A brake magnet's coil needs a carrier that keeps its wire off the iron and leads its cable out. Take the magnet's front face as zero, depth going in.

- The coil sits in a ring groove, diameters 47 to 80, 21 mm deep. It is potted in resin afterwards.
- Winding: 6,500 turns of 0.16 mm enamelled wire, wound on a machine before fitting, up to 78 mm across.
- The cable, 4.2 mm across, leaves through a 7 mm hole in the groove's floor on radius 31. The hole runs from 21 to 27 mm deep. Its edge must not touch the jacket, and the cable should stay put while the resin is poured.
- 180 V DC, about 22 W when warm.

Make 10,000 a year.

Every millimetre of wall takes room from copper, so the walls are 1.2 mm, enough to mould and to insulate 180 V. That leaves a window 17.6 mm wide and 14 mm deep, about 250 mm². The wire's copper is 131 mm², so it fills half, which machine winding can reach.

I mould it in flame-retardant PA6. The two cheeks form an undercut, so two jaws shape the window and part sideways. The cheeks thin to 1.0 mm at the rim as draft for them.

The bore is 47.4 mm and the rim 79, so the wound bobbin drops into the groove and leaves gaps for resin. At 20 mm long it ends 1 mm below the front face.

A spout on the rear cheek, 6.8 mm outside and 6 mm long, lines the hole. Its bore narrows from 4.2 to 4.0 mm towards the coil and grips the jacket.

CAD program (build123d, mm):

```python
"""Coil bobbin. Keeps the winding off the iron; its spout lines the hole and grips the cable's jacket, whose end is potted with the coil."""

from math import cos, radians, sin, tan
from build123d import *

def polar(r, angle):
    return r * cos(radians(angle)), r * sin(radians(angle))


BRAKE_CABLE_D = 4.2
MAGNET_L = 27
COIL_ROOM = (47, 80, 21)
BOBBIN = (47.4, 79, 20)
BOBBIN_WALL = 1.2
COIL_LEAD, LEAD_HOLE = polar(31, 130), 7


def turned(profile, radius=0):
    """A body of revolution about z from corners (r, z) or (r, z, fillet); radius rounds all of them."""
    with BuildPart() as body:
        with BuildSketch(Plane.XZ) as section:
            Polygon(*[p[:2] for p in profile], align=None)
            for r, z, size, *_ in [(*p, radius) for p in profile]:
                if r and size:
                    fillet(section.vertices().sort_by_distance((r, z))[0], size)
        revolve(axis=Axis.Z)
    return body.part


def bobbin_room(d):
    """Bobbin and winding as one ring, on the floor of the magnet's groove."""
    bore, end = BOBBIN[0] / 2, COIL_ROOM[2]
    return turned([(bore, end - BOBBIN[2]), (d / 2, end - BOBBIN[2]), (d / 2, end), (bore + 0.2, end)])


def window(d):
    """The room between the bobbin's cheeks, which thin toward the rim."""
    r, start, end = BOBBIN[0] / 2 + BOBBIN_WALL, COIL_ROOM[2] - BOBBIN[2] + BOBBIN_WALL, COIL_ROOM[2] - BOBBIN_WALL
    flare = (d / 2 - r) * tan(radians(0.75))
    return turned([(r, start), (d / 2, start - flare), (d / 2, end + flare), (r, end)])


bore, outside, length = BRAKE_CABLE_D / 2, LEAD_HOLE / 2 - 0.1, MAGNET_L - COIL_ROOM[2]
with BuildPart() as bobbin:
    add(bobbin_room(BOBBIN[1]))
    add(window(BOBBIN[1]), mode=Mode.SUBTRACT)
    with Locations((*COIL_LEAD, COIL_ROOM[2])):
        add(turned([(0, 0), (outside, 0), (outside - 0.1, length), (0, length)]))
        add(turned([(0, -2), (bore - 0.1, -2), (bore, length), (0, length)]), mode=Mode.SUBTRACT)

result = bobbin.part
```
